The rear connector panel of a robot's base has a spare opening for a later option. Until that is used, it needs a lid that a technician can take off from outside.

From the opening's centre: it is 34 mm wide and 12 mm high. The panel has an M3 thread 24 mm to each side. Above each thread, by 8.5 mm, the end of a pressed-in standoff lies flush in the panel, 4.2 mm across, and should be hidden too. A socket's edge is 31.6 mm away on one side, and another plate begins 18 mm below.

There is no load beyond handling. The place is dry and indoors, and the lid should keep out wires and small tools. Quantity: 1,000 a year.

A lid with no load can be the simplest sheet part: one flat outline with two holes, laser-cut from 1.5 mm DC01 steel and zinc plated against handling and damp air.

It measures 57 × 25 mm. The width puts 4.5 mm of plate outside each screw's centre and stays 3.1 mm clear of the socket. The height is set by the standoffs, whose upper edges lie 10.6 mm above the centre; the plate reaches 12.5 mm and covers them. Below, it keeps 5.5 mm from the next plate.

The opening is overlapped by 11.5 mm at each end and 6.5 mm above and below, so no gasket is needed to keep tools out. The two holes are 3.4 mm, plain clearance for M3. The corners are rounded at 4 mm, so they don't catch hands or cables.

CAD program (FreeCAD, mm):

```python
"""Blanking plate, in the panel's coordinates: the opening's centre is at x = 21, y = 122, and Y points up.

z = 0 is the outer face; the face at z = 1.5 lies on the panel."""

import FreeCAD as App
import Part
from FreeCAD import Vector

UP = Vector(0, 0, 1)
CLEAR = {3: 3.4, 4: 4.5, 5: 5.5, 6: 6.6, 10: 11}
BOTTOM_T = 1.5
BLANK_AT = (21, 122)
BLANK_PITCH = 48

BLANK_SCREWS = [(BLANK_AT[0] + side * BLANK_PITCH / 2, BLANK_AT[1]) for side in (1, -1)]


def blanking_plate():
    length, width, radius = 57, 25, 4
    corner = Vector(BLANK_AT[0] - length / 2, BLANK_AT[1] - width / 2, 0)
    plate = Part.makeBox(length, width, BOTTOM_T, corner)
    upright = [e for e in plate.Edges if abs(e.CenterOfMass.z - BOTTOM_T / 2) < 1e-6]
    plate = plate.makeFillet(radius, upright)
    holes = [Part.makeCylinder(CLEAR[3] / 2, BOTTOM_T + 2, Vector(x, y, -1), UP) for x, y in BLANK_SCREWS]
    return plate.cut(holes)


result = blanking_plate()
Part.show(result)
```
